- Fixed buoyancy low in the flooded nose of an underwater vehicle that must float level.
- It must lift at least 0.3 kg in sea water of 1.025 kg per litre, and keep doing so at 600 m (6 MPa).
- Datum: hull axis; y runs aft from the nose's rear seam, z up.
- Below: the nose's inner wall, 101 mm radius. It is two halves that part at x = 0, and the port half comes off sideways. A 5 mm drain hole on that seam, at y = -216, must stay open.
- Above: a crosswise tunnel whose wall reaches down to z = -46.5.
- In front: the face cap's lip, ending at y = -314. Behind: a sensor housing's wall, from y = -212.
- 20 a year.

At 6 MPa a soft foam would be crushed and lose its lift, so this is rigid closed-cell foam of about 0.4 kg per litre. For 0.3 kg of lift it needs 0.3 / 0.625 = 0.48 litre.

The space gives most of the shape. The block runs from y = -311, 3 mm clear of the lip, to y = -219, 0.5 mm short of the drain hole. If it ran on to y = -215, 3 mm from the sensor housing, it would cover 3.5 mm of the 5 mm hole. Its flat top at z = -50 stays 3.5 mm under the tunnel. The width is the free size: 126 mm gives a section of 54 cm² and 0.50 litre, which lifts 0.31 kg.

A sawn block needs only its underside milled, to a radius of 100 mm. That leaves 1 mm to the nose, which is printed in nylon and strays by about 0.3 mm; with a close fit of 0.05 mm the port half might not close. On the starboard side thickened epoxy fills the 1 mm, with 1 mm shims in it so that the block doesn't sink toward the port half. The port half is not bonded, so it still slides off sideways.

CAD program (CadQuery, mm):

```python
"""Keel foam."""

import math

import cadquery as cq

NOSE_R = 105
SHELL_WALL = 4
KEEL_FOAM_FROM, KEEL_FOAM_TO, KEEL_FOAM_R, KEEL_FOAM_HALF_W, KEEL_FOAM_TOP = -311, -219, NOSE_R - SHELL_WALL - 1, 63, -50  # under the lateral tunnel and ahead of the drain; the printed shell strays by 0.3

side_z = -math.sqrt(KEEL_FOAM_R**2 - KEEL_FOAM_HALF_W**2)

foam = (
    cq.Workplane("XZ", origin=(0, KEEL_FOAM_TO, 0))
    .moveTo(-KEEL_FOAM_HALF_W, KEEL_FOAM_TOP)
    .lineTo(KEEL_FOAM_HALF_W, KEEL_FOAM_TOP)
    .lineTo(KEEL_FOAM_HALF_W, side_z)
    .threePointArc((0, -KEEL_FOAM_R), (-KEEL_FOAM_HALF_W, side_z))
    .close()
    .extrude(KEEL_FOAM_TO - KEEL_FOAM_FROM)
)

result = foam
```
